Five small shafts in a robot's wrist each run in a ball bearing of 10 × 30 × 9 mm that lies flush with its housing. One part, the same in all five places, must keep it in.

From the shaft's centre:
- M3 threads at (±19, 0) mm in the housing's face.
- Gear thrust pushes the bearing outward with up to 120 N.
- Touch the outer ring only. A hub 15 mm across turns in the middle.
- A pulley turns 3.2 mm above the face and covers the screws; their heads are 1.65 mm high.
- In one place the recess round the part is only 50 mm across.
- In another, two 5 mm oil holes at (±9.5, −18) must stay open.
- Yearly need: 200.

Height decides the thickness. Under the pulley, 1 mm of sheet and a 1.65 mm head come to 2.65 mm, which leaves 0.55 mm. S235 of that thickness easily holds 120 N between two screws close to the bearing.

A 25 mm hole lets the plate lap 2.5 mm over the bearing's edge all round, on the outer ring only, and leaves 5 mm round the turning hub.

The outline is a round middle of about 17 mm radius with two ears for the screws. The ears end 23 mm from the centre, so the part fits the 50 mm recess. A full disc of that size would cover the oil holes; the round middle passes them by 0.4 mm.

It is laser cut, tumbled to take off burrs that could get into the bearing, and zinc plated. Both faces are alike, so it can't be fitted wrongly.

The part in CadQuery (millimetres):

```python
"""Bearing retainer."""

import math
import cadquery as cq

RETAINER_PCD = 38
RETAINER_T = 1
CLEARANCE = {3: 3.4, 4: 4.5, 5: 5.5, 6: 6.6, 8: 9, 10: 11, 12: 13.5, 16: 17.5}

BORE = 25
EAR_R = 4
BODY_R, BODY_SHIFT = 17, 0.5

east = RETAINER_PCD / 2

# Direction from each arc's centre to the end of the straight flank between ear and body
normal = math.atan2(BODY_SHIFT, -east) - math.acos((EAR_R - BODY_R) / math.hypot(east, BODY_SHIFT))
ear_x, ear_y = east + EAR_R * math.cos(normal), EAR_R * math.sin(normal)
body_x, body_y = BODY_R * math.cos(normal), BODY_SHIFT + BODY_R * math.sin(normal)

result = (
    cq.Workplane("XY")
    .moveTo(ear_x, ear_y)
    .lineTo(body_x, body_y)
    .threePointArc((0, BODY_SHIFT + BODY_R), (-body_x, body_y))
    .lineTo(-ear_x, ear_y)
    .threePointArc((-east - EAR_R, 0), (-ear_x, -ear_y))
    .lineTo(-body_x, -body_y)
    .threePointArc((0, -BODY_SHIFT - BODY_R), (body_x, -body_y))
    .lineTo(ear_x, -ear_y)
    .threePointArc((east + EAR_R, 0), (ear_x, ear_y))
    .close()
    .extrude(RETAINER_T)
    .faces(">Z")
    .workplane(origin=(0, 0, 0))
    .hole(BORE)
    .pushPoints([(east, 0), (-east, 0)])
    .hole(CLEARANCE[3])
)
```
